The carriage takes a detector column and a motor box across a bridge under water. Datum: x from its middle, y from the bridge's front edge, z from the deck's top.

- Rods, 10 mm, along x at y 16 and 97, z 11, each on a 6 mm wide rail rising from the deck.
- Fixed 8 mm screw at y 76, z 13.5. Its nut unit turns in two flanged bearings, 12 x 18 x 4, flanges outward, outer faces at x -17 and 28.8. Outside them the unit is up to 20 mm across, and a set screw at x 32.3, turned from above, locks its nut ring. A 21.4 mm mitre gear between them meets one on an upright shaft at x 0.
- Second upright shaft at x 0, y 31, with a 13 mm coupling.
- Motor box on top at z 26, 72 wide, y -2 to 106. The column's plate goes on the front. A home switch goes on the back, with two M2.5 screws at x 4 and 12, z 22.
- Travel ±190. Deck stops, 4 high, stand 213 either side of the bridge's middle, y 1.5 to 10.5; end walls at 227.

Weight 26 N, thrust 46 N, 0.35 T field. 40 a year.

One block of 6061-T6, 72 x 108 x 25 mm, holds rods, nut and gears in line. It is milled, with the bores worked from the two ends.

Four polymer liners sit in 14 mm seats, 20 deep. Slots 7 mm wide below them straddle the rails. An M3 screw from above keeps each liner in place.

The bearing seats are bored from both ends, with 21 mm counterbores for the flanges. A through pocket, 35 x 25 mm, gives the gears room, and a 14.5 mm hole passes the coupling.

At x ±36 the block clears the end walls by 1 mm. It would, however, meet the deck stops at 177 mm of travel. Recesses 3.5 mm deep under the front corners move the contact in to x ±23, which gives the full 190 mm.

Dowels and M3 threads on top take the motor box, and M4 and M3 threads in front take the column's plate.

The model, in CadQuery:

```python
"""Carriage. Here z is counted from 59 mm below the deck's top."""

import cadquery as cq

RIGHT = (1, 0, 0)
LEFT = (-1, 0, 0)
BACK = (0, 1, 0)
FRONT = (0, -1, 0)
DOWN = (0, 0, -1)
PITCH = {2: 0.4, 2.5: 0.45, 3: 0.5, 4: 0.7, 5: 0.8, 6: 1, 6.35: 1.27, 8: 1, 16: 1}
CLEAR = {2: 2.4, 2.5: 2.9, 3: 3.4, 4: 4.5, 5: 5.5}
HEAD_ROOM = {2.5: 5, 3: 6.5, 4: 8, 5: 10}
LEAD_IN = 0.4
DOWEL, DOWEL_ROOM, FIT = 4, 7, 0.02
X_TRAVEL = 380
SIDE_X = 242
SWITCH_HOLES = (14, 22)
DECK_Z = 54
DECK_T = 5
DECK_TOP = DECK_Z + DECK_T
DECK_SCREWS = [(-19.5, 6), (-19.5, 104)]
NUT_BLOCK_IN = -15
X_RODS = (16, 97)
X_ROD_Z = 70
X_SCREW_Y = 76
X_SCREW_Z = 72.5
STOP = (14, 9, 4)
CAR_W, CAR_Y, CAR_Z = 72, (-2, 106), (60, 85)
Z_MOTOR_Y = 31
NUT_BEARING, NUT_FLANGE, NUT_SEATS, NUT_ROOM = (12, 18, 4), (19.5, 0.8), (-16.2, 28), 21  # F6701
RING_LOCK = 3.5
GEAR_WELL = (-13, 22, 25)
LINER, LINER_WAY, LINER_GAP, LINER_SINK = (10, 14, 20), 12, 7, 3.2
LINER_SCREWS = [(side * (CAR_W - LINER[2]) / 2, y) for side in (1, -1) for y in X_RODS]
BOX_SCREWS, BOX_DOWELS = [(x, y) for x in (-31.5, 31.5) for y in (38, 61)], [(-12, 48), (12, 48)]
X_SWITCH = (26, CAR_Y[1], 81)
MOUNT_SLOTS = [(-25, 68.5), (25, 68.5)]
MOUNT_LOCKS = [(-19.5, 80), (19.5, 80)]
COUPLING_D = 13


def about(middle, size):
    return middle - size / 2, middle + size / 2


def on_y(y, points):
    return [(x, y, z) for x, z in points]


def on_z(z, points):
    return [(x, y, z) for x, y in points]


def drilled(body, points, way, d, depth):
    for p in points:
        body = body.cut(cq.Workplane(cq.Plane(origin=p, normal=way)).circle(d / 2).extrude(depth))
    return body


def coned(body, points, way, mouth, d):
    for p in points:
        body = body.cut(
            cq.Workplane(obj=cq.Solid.makeCone(mouth / 2, d / 2, (mouth - d) / 2, cq.Vector(*p), cq.Vector(*way)))
        )
    return body


def seat(body, points, way, d, depth):
    body = drilled(body, points, way, d, depth)
    return coned(body, points, way, d + 2 * LEAD_IN, d)


def tapped(body, points, way, size, screw_depth):
    """A blind thread, with room for the tap under the screw's tip."""
    run_out = 1.6 * PITCH[size]
    body = drilled(body, points, way, size, screw_depth + run_out)
    return drilled(body, points, way, size - PITCH[size], screw_depth + 2 * run_out)


STOP_Y = DECK_SCREWS[0][1]
STOP_FACE = SIDE_X + NUT_BLOCK_IN - STOP[0] - X_TRAVEL / 2
X_SWITCH_HOLES = [(X_SWITCH[0] - x, *X_SWITCH[1:]) for x in SWITCH_HOLES]

NUT_ENDS = (NUT_SEATS[0] - NUT_FLANGE[1], NUT_SEATS[1] + NUT_FLANGE[1])
RING_X = NUT_ENDS[1] + RING_LOCK

bottom = cq.Workplane("XY", origin=(0, 0, CAR_Z[0]))

gear_well = (
    bottom.center(sum(GEAR_WELL[:2]) / 2, X_SCREW_Y)
    .rect(GEAR_WELL[1] - GEAR_WELL[0], GEAR_WELL[2])
    .extrude(CAR_Z[1] - CAR_Z[0])
    .edges("|Z")
    .fillet(3.5)
)
liner_slots = (
    bottom.pushPoints([(0, y) for y in X_RODS])
    .slot2D(CAR_W + 20, LINER_GAP)
    .extrude(X_ROD_Z - CAR_Z[0])
)

part = (
    bottom.center(0, sum(CAR_Y) / 2)
    .rect(CAR_W, CAR_Y[1] - CAR_Y[0])
    .extrude(CAR_Z[1] - CAR_Z[0])
    .cut(gear_well)
)
for side in (1, -1):
    part = part.cut(
        bottom.center(side * (STOP_FACE + 10), STOP_Y + STOP[1] / 2 + 0.5 - 10)
        .rect(20, 20)
        .extrude(DECK_TOP + STOP[2] + 0.5 - CAR_Z[0])
        .edges("|Z")
        .fillet(3)
    )
for x, way, seat_x in zip(about(0, CAR_W), (RIGHT, LEFT), NUT_SEATS):
    part = seat(part, [(x, y, X_ROD_Z) for y in X_RODS], way, LINER[1], LINER[2])
    part = drilled(part, [(x, X_SCREW_Y, X_SCREW_Z)], way, NUT_ROOM, abs(x - seat_x))
    part = drilled(part, [(x, X_SCREW_Y, X_SCREW_Z)], way, NUT_BEARING[1] - FIT, CAR_W / 2)
part = drilled(part, [(0, Z_MOTOR_Y, CAR_Z[1])], DOWN, COUPLING_D + 1.5, CAR_Z[1] - CAR_Z[0])
part = drilled(part, [(-CAR_W / 2, y, X_ROD_Z) for y in X_RODS], RIGHT, LINER_WAY, CAR_W)
part = part.cut(liner_slots)
part = drilled(part, on_z(CAR_Z[1], LINER_SCREWS), DOWN, HEAD_ROOM[3], LINER_SINK)
part = drilled(part, on_z(CAR_Z[1], LINER_SCREWS), DOWN, 3, CAR_Z[1] - X_ROD_Z)
part = drilled(
    part, [(RING_X, X_SCREW_Y, CAR_Z[1])], DOWN, CLEAR[3], CAR_Z[1] - X_SCREW_Z
)  # key way to the nut ring's set screw
part = tapped(part, on_z(CAR_Z[1], BOX_SCREWS), DOWN, 3, 5)
part = seat(part, on_z(CAR_Z[1], BOX_DOWELS), DOWN, DOWEL - FIT, DOWEL_ROOM)
part = tapped(part, on_y(CAR_Y[0], MOUNT_SLOTS), BACK, 4, 6.5)
part = tapped(part, on_y(CAR_Y[0], MOUNT_LOCKS), BACK, 3, 6)
part = tapped(part, X_SWITCH_HOLES, FRONT, 2.5, 4)

result = part
```
